Please design the middle gear of a two-stage reduction, motor to track, in a pet robot. It turns on a fixed steel dowel, 2 mm in diameter, which stands 4 mm out of a steel plate. Take the plate's face as zero and measure along the dowel.

The motor's brass pinion has 11 teeth, module 0.3, profile shift +0.3, and lies 9.45 mm away, from 0.15 to 2.65. The brass output gear has 20 teeth, module 0.4, shift −0.3, and lies 6.2 mm away, from 2.3 to 4.2. Pressure angle is 20° throughout.

A housing wall faces the plate at 4.6, and a trough of 8.35 mm radius surrounds the gear. The pinion gives 3.5 mN·m at peak. This gear turns at 1,675 rpm at top speed, in grease, and should be quiet. We use 120,000 a year.

The centre distances fix the teeth: 2 × 9.45 / 0.3 − 11 = 52 on the large gear, and 2 × 6.2 / 0.4 − 20 = 11 on the small one. Their shifts are opposite to their mates', −0.3 and +0.3, so the centres stay standard.

Acetal runs quietly against brass and on a steel dowel, and both gears come out of the mould as one piece. At peak the small gear carries 3.5 × 52 / 11 = 16.5 mN·m, or 7.5 N at its 2.2 mm pitch radius. Over the 1.9 mm mesh, with a form factor of 0.3, that bends the teeth at about 33 MPa, roughly half of what acetal bears.

The large gear is 1.5 wide and the whole piece 4.2. A hub 4 across and 0.25 high takes the thrust on the plate, so the large face does not rub. The web round it is sunk 0.4, which keeps the stub of the moulding gate clear of the plate. The bore is 2.1, for free running.

The part in build123d (millimetres):

```python
"""Cluster gear."""

from functools import cache
from math import acos, cos, pi, radians, sin, tan
from build123d import *

DRAFT = 0.6
FIRST_MODULE, SECOND_MODULE, SHIFT, BACKLASH = 0.3, 0.4, 0.3, 0.14  # pinions are shifted out and wheels in; each tooth is thinned by this share of its module
PINION_TEETH = 11
CLUSTER_TEETH = 52
BIG_W = 1.5
CLUSTER_W = 4.2
THRUST_HUB = (4, 0.25)
GEAR_RECESS = (12, 0.4)  # the cluster's web is sunk, so that the stub of its gate clears the motor plate
DOWEL_D = 2
SIDES = (1, -1)
ON_BASE = (Align.CENTER, Align.CENTER, Align.MIN)


def turned(*profile):
    """A solid of revolution about z through points (radius, z)."""
    with BuildPart() as part:
        with BuildSketch(Plane.XZ):
            with BuildLine():
                Polyline(*profile, close=True)
            make_face()
        revolve(axis=Axis.Z)
    return part.part


def peg(d, z, draft=DRAFT):
    """A round post or cored hole on the z axis. It has its size at the first z, and grows by the draft toward the second."""
    return turned((0, z[0]), (d / 2, z[0]), (d / 2 + abs(z[1] - z[0]) * tan(radians(draft)), z[1]), (0, z[1]))


@cache
def gear_outline(module, teeth, shift):
    """A spur gear of 20 degrees with a tooth on its x axis."""
    pitch, angle = module * teeth / 2, radians(20)
    base, tip, root = pitch * cos(angle), pitch + module * (1 + shift), pitch - module * (1.25 - shift)

    def flank(radius, way):
        roll = acos(min(base / radius, 1))
        half = module * (pi / 2 + 2 * shift * tan(angle) - BACKLASH) / (2 * pitch) + tan(angle) - angle - tan(roll) + roll
        return radius * cos(half), way * radius * sin(half)

    with BuildSketch() as tooth:
        with BuildLine():
            foot = max(base, root - 0.1)
            Polyline(flank(foot, -1), flank(root - 0.3, -1), flank(root - 0.3, 1), flank(foot, 1))
            for way in SIDES:
                ThreePointArc(flank(foot, way), flank((foot + tip) / 2, way), flank(tip, way))
            RadiusArc(flank(tip, -1), flank(tip, 1), -tip)
        make_face()
    with BuildSketch() as gear:
        Circle(root)
        with PolarLocations(0, teeth):
            add(tooth.sketch)
    return gear.sketch


@cache
def make_cluster_gear():
    with BuildPart() as gear:
        Cylinder(THRUST_HUB[0] / 2, THRUST_HUB[1], align=ON_BASE)
        with BuildSketch(Plane.XY.offset(THRUST_HUB[1])):
            add(gear_outline(FIRST_MODULE, CLUSTER_TEETH, -SHIFT))
        extrude(amount=BIG_W)
        with BuildSketch(Plane.XY.offset(THRUST_HUB[1])):
            add(gear_outline(SECOND_MODULE, PINION_TEETH, SHIFT))
        extrude(amount=CLUSTER_W - THRUST_HUB[1])
        with BuildSketch(Plane.XY.offset(THRUST_HUB[1])):
            Circle(GEAR_RECESS[0] / 2)
            Circle(THRUST_HUB[0] / 2, mode=Mode.SUBTRACT)
        extrude(amount=GEAR_RECESS[1], mode=Mode.SUBTRACT)
        add(peg(DOWEL_D + 0.1, (0, CLUSTER_W), 0), mode=Mode.SUBTRACT)
    return gear.part


result = make_cluster_gear()
```
